- Finishes the front edge of a bookcase's lowest board, where shoes and vacuum cleaners hit it.
- The board is teak-faced plywood, 18 mm thick and 864 mm long. Its front edge lies 6 mm behind the case's front line and has a groove at mid-thickness, 6.2 mm wide and 4.5 mm deep, along its whole length.
- The two sides of the case stand 864 mm apart and close off both ends.
- The board's underside rests on a base, so nothing may hang below it. Books slide over its upper face.
- Dry rooms, with humidity that changes over the year.
- 500 a year.

This edge needs to hide the plywood's core and take knocks, so it is a strip of solid teak. Its grain runs along the 864 mm length, where wood hardly moves with humidity, and it stays tight between the sides.

The visible part is 6 mm deep, which brings it out to the case's front line, and 18 mm high to match the board. A centred tongue, 6 mm thick and 4 mm long, locates it in the groove and leaves 0.5 mm at the bottom for glue. The two front edges are broken by 1 mm, so they don't splinter when struck.

The section is the same from end to end. The strip is sawn to length, but 18.6 mm high, and the tongue is routed. The board's thickness varies by 0.2 mm either way and the tongue has 0.1 mm of play on each side, so a strip sawn to 18 mm could lie 0.1 + 0.1 = 0.2 mm below a face of the thickest board, and levelling it would cut into the veneer. At 18.6 mm it goes on 0.3 mm proud of each face and is sanded level. The two front edges are chamfered after that. Both are done before the board goes between the sides, which would keep the tools from the strip's ends.

The part in CadQuery (millimetres):

```python
"""Bottom lipping, drawn as sanded level with its board."""

import cadquery as cq

WIDTH = 900
BOARD = 18  # teak-faced plywood, bought calibrated within 0.2
EASE = 1  # chamfer on the two front edges
INNER = WIDTH - 2 * BOARD
BOTTOM_LIP = 6
TONGUE = 6
STUB = 4
FROM_FRONT = (True, False, True)


def eased_section(w, h):
    """A strip's section, centred across, with the two corners at h = 0 broken."""
    return [(-w / 2 + EASE, 0), (w / 2 - EASE, 0), (w / 2, -EASE), (w / 2, -h), (-w / 2, -h), (-w / 2, -EASE)]


BOTTOM_LIP_SECTION = [(-y, z) for z, y in eased_section(BOARD, BOTTOM_LIP + STUB)]
section = BOTTOM_LIP_SECTION
width = BOTTOM_LIP
length = INNER

# cheeks of the tongue
cheeks = (
    cq.Workplane("XY")
    .pushPoints([(0, width, s * (BOARD + TONGUE) / 4) for s in (-1, 1)])
    .box(length, TONGUE, (BOARD - TONGUE) / 2, centered=FROM_FRONT)
)

lipping = cq.Workplane("YZ").polyline(section).close().extrude(length / 2, both=True).cut(cheeks)

result = lipping
```
